Four electromagnets round the lower end of a levitated pump shaft must each pull about 80 N on the centred shaft, across 0.3 mm gaps, with no more than 2.3 A from the controller. Their common iron core is 13 mm high and has eight straight poles, 45° apart and 9 mm wide, reaching from a yoke of 32 mm radius inward to 20.1 mm; two neighbouring poles make one magnet, and this part is the set of coils for all eight. Other windings begin 8 mm above the core's upper face and 7.8 mm below its lower one, the 40.2 mm bore must stay open for the shaft, everything is later cast in epoxy for use in vacuum, and one set goes into each of 600 pumps a year.

The pull fixes the turns. Two coils of 100 turns at 2.3 A across two 0.3 mm gaps give 4πe-7 × 200 × 2.3/0.0006 = 0.96 T. On poles of 9 x 13 mm that is 43 N each, or 2 × 43 × cos 22.5° = 80 N together.

Each coil is 3.7 mm thick and 9.5 mm long. At their inner ends neighbouring coils are only 0.9 mm apart, so they cannot be much thicker. Outward they end flat, 30.5 mm from the axis, because the round yoke meets the coil's corners at 30.9 mm. In that room 100 turns of 0.45 mm copper wire fill 15.9 of 35 mm², or 45%, which leaves space for enamel, resin and a 0.25 mm insulating liner round each pole, whose sharp edges would otherwise cut through the enamel.

The coils are wound round the poles, joined in pairs and impregnated. Their ends are laced into a ring on each side, from 22 to 30 mm radius, clear of the bore. The rings reach 5.7 mm beyond the core and so miss the windings above and below.

The model, in build123d:

```python
"""Lower winding."""

from collections import namedtuple
from build123d import *

UP = (Align.CENTER, Align.CENTER, Align.MIN)
Coil = namedtuple("Coil", "build length")
LOWER_L = 16
OVERHANG = 1.5  # of the shaft's iron ring, LOWER_L high, beyond each face of the core
POLE_W = 9
COIL_R = 30.5
POWER_COIL = Coil(3.7, 9.5)
LACING_R = 30
LACING_H = 3


def level(z):
    return Pos(0, 0, z)


def side(angle, r, z):
    """A place at radius r from the shaft's axis: its z points outward, its y upward."""
    return Rot(0, 0, angle) * Location((0, -r, z), (90, 0, 0))


def ring(inner, outer, height, edge=None):
    with BuildPart() as piece:
        Cylinder(outer, height, align=UP)
        if inner:
            Hole(inner)
        if edge:
            chamfer(piece.edges().filter_by(GeomType.CIRCLE), edge)
    return piece.part


target = LOWER_L
coil = POWER_COIL

length = target - 2 * OVERHANG
with BuildPart() as winding:
    with BuildSketch(*[side(22.5 + 45 * i, COIL_R, length / 2) for i in range(8)]):
        RectangleRounded(POLE_W + 2 * coil.build, length + 2 * coil.build, coil.build)
        Rectangle(POLE_W, length, mode=Mode.SUBTRACT)
    extrude(amount=-coil.length)
    with Locations(level(1 - coil.build - LACING_H), level(length + coil.build - 1)):
        add(ring(COIL_R - coil.length + 1, LACING_R, LACING_H))

result = winding.part
```
